Behind an upright camera board lies a level transmitter board, so far linked only by a six-pin header. Pupils will press on its far end with 3 N, and the header's joints shouldn't feel it. Please design the support.

Datum: back face of the camera board at the lens axis. Two 1.7 mm screws come through from behind, 22 mm apart at axis height, into the lens holder; you may clamp under their heads. The transmitter board's top is 6.6 mm below the axis. It is 1 mm thick, 29 mm wide, and may be drilled. The header fills 7.6 mm to each side, 2.5 mm back and 5.1 mm up from that board. A radio module starts 17.4 mm back and overhangs to 42.9. An antenna hangs down to 10.5 mm above the axis.

Indoor use, 3,000 a year.

The load should go from board to screws through metal. Brass solders well, so the bracket becomes part of the board without more screws. It is cut by laser from 0.5 mm sheet, bent and tinned. At one a robot, a stamping tool isn't worth its price.

Two cheeks stand 15.7 mm apart, just outside the header. Flanges turn outward from them under the screw heads, with 2 mm holes 22 mm apart. A bridge 13 mm back joins the cheeks and stops them folding; it clears the board by 2 mm and stays ahead of the module.

Each cheek has two tabs, 1.2 mm wide, which pass through the board and stand out 0.5 mm for the solder. They are 4.2 and 10.6 mm back. With 3 N at 42.9, the rear pair pulls with 3 × 38.7 / 6.4 = 18 N, or 9 N a tab. On 0.6 mm² of brass that is 15 MPa.

The model, in CadQuery:

```python
"""Transmitter bracket. Its flanges lie under the lens holder's screws, and four soldered tabs carry the transmitter board, so that a finger's load passes the link header by. The origin lies on top of the transmitter board, 6.6 mm below the lens axis."""

import cadquery as cq

LENS_Z = 54
HOLDER_SCREWS = 22
SENDER_Z = 46.4
SENDER_T = 1
BRACKET_T, BRACKET_R, BRACKET_X, BRACKET_L, BRACKET_END = 0.5, 0.4, 8.1, 13, 13.3  # sheet, inner radius, middle of a cheek, depth, end of a flange
BRACKET_TABS, BRACKET_TAB, BRACKET_FLANGE, BRACKET_BRIDGE = (4.2, 10.6), 1.2, (-3, 5), (2, 5)  # flange about its screw, bridge over the transmitter board
SIDES = (1, -1)


def both_sides(points):
    """The points of a symmetrical line, from those of one half."""
    return [*points, *[(-x, y) for x, y in reversed(points) if x]]


def bracket_cheek():
    """Lower and upper edge of a cheek, from the flange's bend to the bridge's: y from the camera board, z from the transmitter board."""
    screw, start, end = LENS_Z - SENDER_Z - SENDER_T, BRACKET_T + BRACKET_R + 0.6, BRACKET_L - BRACKET_T - BRACKET_R - 0.7
    tabs = [(y + way * BRACKET_TAB / 2, z) for y in BRACKET_TABS for way, z in ((-1, 0), (-1, -SENDER_T - 0.5), (1, -SENDER_T - 0.5), (1, 0))]
    lower = [(start, screw + BRACKET_FLANGE[0]), (start, 0), *tabs[:-1], (tabs[-1][0], BRACKET_BRIDGE[0])]
    return lower, [(start, screw + BRACKET_FLANGE[1]), (end, BRACKET_BRIDGE[1])]


def at_bend(edge):
    """Whether an upright edge lies at a bend, not at the end of a flange."""
    return abs(edge.Center().x) < BRACKET_X + 1


def inside_bend(edge):
    """Whether an upright edge lies on the inside of its bend."""
    return middle < edge.Center().y < BRACKET_L - middle


lower, upper = bracket_cheek()
middle = BRACKET_T / 2

# the bent sheet, seen from above
outside = both_sides([(BRACKET_END, BRACKET_T), (BRACKET_X + middle, BRACKET_T), (BRACKET_X + middle, BRACKET_L)])
inside = both_sides([(BRACKET_END, 0), (BRACKET_X - middle, 0), (BRACKET_X - middle, BRACKET_L - BRACKET_T)])
sheet = (
    cq.Workplane("XY", origin=(0, 0, -5))
    .polyline([*outside, *reversed(inside)])
    .close()
    .extrude(20)
)
sheet = sheet.edges("|Z").filter(lambda e: at_bend(e) and inside_bend(e)).fillet(BRACKET_R)
sheet = sheet.edges("|Z").filter(lambda e: at_bend(e) and not inside_bend(e)).fillet(BRACKET_R + BRACKET_T)

# its outline, seen from the side
outline = (
    cq.Workplane("YZ")
    .polyline([(0, lower[0][1]), *lower, (BRACKET_L, lower[-1][1]), (BRACKET_L, upper[-1][1]), *upper[::-1], (0, upper[0][1])])
    .close()
    .extrude(BRACKET_END, both=True)
)

screws = (
    cq.Workplane("XZ")
    .pushPoints([(side * HOLDER_SCREWS / 2, LENS_Z - SENDER_Z - SENDER_T) for side in SIDES])
    .circle(1)
    .extrude(BRACKET_T, both=True)
)

result = sheet.intersect(outline).cut(screws)
```
